Each circuit on a boat's switch panel carries its name, and the names change from boat to boat. The name sits at the head of a column of controls on a flat, powder-coated plate.

- Its centre lies on the column's centreline, 13.5 mm below the plate's top edge.
- Below it a round rubber boot begins 25 mm from the top edge.
- Beside some columns stands a screw head, 8 mm across, centred 15 mm from the centreline and 10.5 mm below the top edge. One size must suit every column.
- It has to stay legible and in place in sun, spray and wiping, and must not catch a glove.
- The yard applies or changes it without tools.
- 80,000 a year.

A separate film lets one plate serve every boat. Polycarbonate film, 0.25 mm thick with adhesive on its back, stands wiping and is too thin to catch a glove. Plain polycarbonate yellows in the sun, so the film must be a clear, UV-stabilised grade. The name is printed on its underside, ahead of the adhesive, where spray and wiping don't wear it.

The screw heads leave 11 mm to either side of the centreline. A width of 17 mm keeps 2.5 mm clear of them, and a height of 10 mm ends 6.5 mm above the boot. The same piece therefore fits all columns.

Corners of 1.5 mm radius have no sharp point at which the film would begin to peel. The outline is a plain rounded rectangle, cut on a steel-rule die.

The model, in OpenSCAD:

```openscad
// Label.

$fn = 96;

label_w = 17;
label_h = 10;
label_r = 1.5;
label_t = 0.25;

linear_extrude(label_t)
    offset(r = label_r)
        square([label_w - 2 * label_r, label_h - 2 * label_r], center = true);
```
